Two planetary stages sit between an air motor and a clutch in a slim screwdriver. Their shared ring is also the joint between two housing tubes, both 23 mm across. Heights are from the lower tube's top face.

- Lower tube: left-hand M20 × 1 thread, 8.5 mm deep. A 19 mm bearing, its top 8 mm below the face, must be shut in.
- Upper tube: right-hand M20 × 1 thread, 10 mm deep, then a 19 mm bore. It starts 6 mm up. The motor's parts inside it end at 28 mm and must be pressed upward.
- Planets: three per stage, 20 teeth, module 0.3, profile shift −0.3, 4.95 mm from the axis, round 13-tooth suns. They run from −1 to 6 mm and from 16 to 23 mm.
- The housing carries 5.3 N m, and its threads are tightened to 20 N m. It must come apart with spanners.
- 200 a year.

Since both stages use the same wheels, a single ring serves both. It needs 13 + 2 × 20 = 53 teeth. They run unbroken for 29 mm, so one broaching does both stages. The blank is turned and threaded from 42CrMo4, and hardened after broaching.

Outside, a 5.8 mm collar separates the threads and has flats 21 mm apart for a spanner. The lower tube seats on the collar. The upper tube stays 0.2 mm clear of it, because there the ring's end has to press on the motor's parts. A plain 18.6 mm neck carries that pressure up through the 19 mm bore. At the bottom, the threaded end reaches 8 mm down and shuts in the bearing.

The thinnest wall is 0.8 mm, where the 17 mm bore below the teeth meets the lower 18.6 mm relief. In torsion it sees 5,300 / (2π × 8.9² × 0.8) = 13 MPa from the screwdriving. Tightening loads it more: up to 20,000 / (2π × 8.9² × 0.8) = 50 MPa in torsion, and a pull of about 20,000 / (0.2 × 20) = 5,000 N, which makes 5,000 / (2π × 8.9 × 0.8) = 112 MPa. Together that is √(112² + 3 × 50²) = 142 MPa. Hardened and tempered 42CrMo4 yields at 750 MPa or more in this size, so the slim housing costs no strength.

The part in CadQuery (millimetres):

```python
"""Ring gear. z = 0 is its lower end, 8 mm below the lower tube's top face."""

from math import acos, cos, degrees, pi, radians, sin, tan
import cadquery as cq


def length(rows):
    return round(sum(row[1] for row in rows), 3)


EDGE = 0.3  # lead-in on the ends of turned pieces
TUBE_D = 23
TUBE_FLATS = 21
MODULE = 0.3
RING_TEETH = 53
SHIFT = 0.3
BACKLASH = 0.02
PRESSURE_ANGLE = 20
RING_GEAR = [(20, 6.5), (18.6, 1.5), (TUBE_D, 5.8), (18.6, 1.5), (20, 6.7), (18.6, 14)]
RING_GEAR_BORE = [(17, 7), (15.4, 29)]


def polar(radius, turn):
    return radius * cos(radians(turn)), radius * sin(radians(turn))


def corners(rows, edge):
    """The (diameter, z) corners of a list of rows. Both ends are broken by edge, which is negative in a bore."""
    points, z = [], 0
    for size, long in rows:
        points += [(size, round(z, 4)), (size, round(z + long, 4))]
        z += long
    (d0, z0), (d1, z1) = points[0], points[-1]
    points[:1] = [(d0 - 2 * edge, z0), (d0, z0 + abs(edge))]
    points[-1:] = [(d1, z1 - abs(edge)), (d1 - 2 * edge, z1)]
    return points


def turned(outside, bore, edge=EDGE):
    outline = corners(outside, edge) + corners(bore, -edge)[::-1]
    return (
        cq.Workplane("XZ")
        .polyline([(d / 2, z) for d, z in outline])
        .close()
        .revolve(360, (0, 0, 0), (0, 1, 0))
    )


def flats(over, z0, z1, reach=20):
    middle = (over / 2 + reach) / 2
    return (
        cq.Workplane("XY", origin=(0, 0, z0))
        .pushPoints([(0, -middle), (0, middle)])
        .rect(reach, reach - over / 2)
        .extrude(z1 - z0)
    )


def tooth_points(teeth, shift, root_r, tip_r, thinning, phase=0):
    """For each involute tooth its two flanks, as three points each, anticlockwise."""
    alpha = radians(PRESSURE_ANGLE)
    base_r = MODULE * teeth / 2 * cos(alpha)

    def half_angle(r):
        roll = acos(min(base_r / r, 1))
        return degrees((pi / 2 + 2 * shift * tan(alpha) - thinning / MODULE) / teeth + tan(alpha) - alpha - tan(roll) + roll)

    radii = (root_r, (max(root_r, base_r) + tip_r) / 2, tip_r)
    middles = [(k + phase) * 360 / teeth for k in range(teeth)]
    return [[polar(r, middle + side * half_angle(r)) for r in radii[::-side]] for middle in middles for side in (-1, 1)]


def toothed(flanks):
    profile = cq.Workplane("XY").moveTo(*flanks[0][0])
    for flank, following in zip(flanks, flanks[1:]):
        profile = profile.threePointArc(flank[1], flank[2]).lineTo(*following[0])
    return profile.threePointArc(flanks[-1][1], flanks[-1][2]).close()


def ring_flanks():
    return tooth_points(RING_TEETH, -SHIFT, RING_GEAR_BORE[1][0] / 2 - 0.02, MODULE * (RING_TEETH / 2 - SHIFT + 1.25), -BACKLASH, 0.5)


result = (
    turned(RING_GEAR, RING_GEAR_BORE)
    .cut(toothed(ring_flanks()).extrude(length(RING_GEAR)))
    .cut(flats(TUBE_FLATS, length(RING_GEAR[:2]), length(RING_GEAR[:3])))
)
```
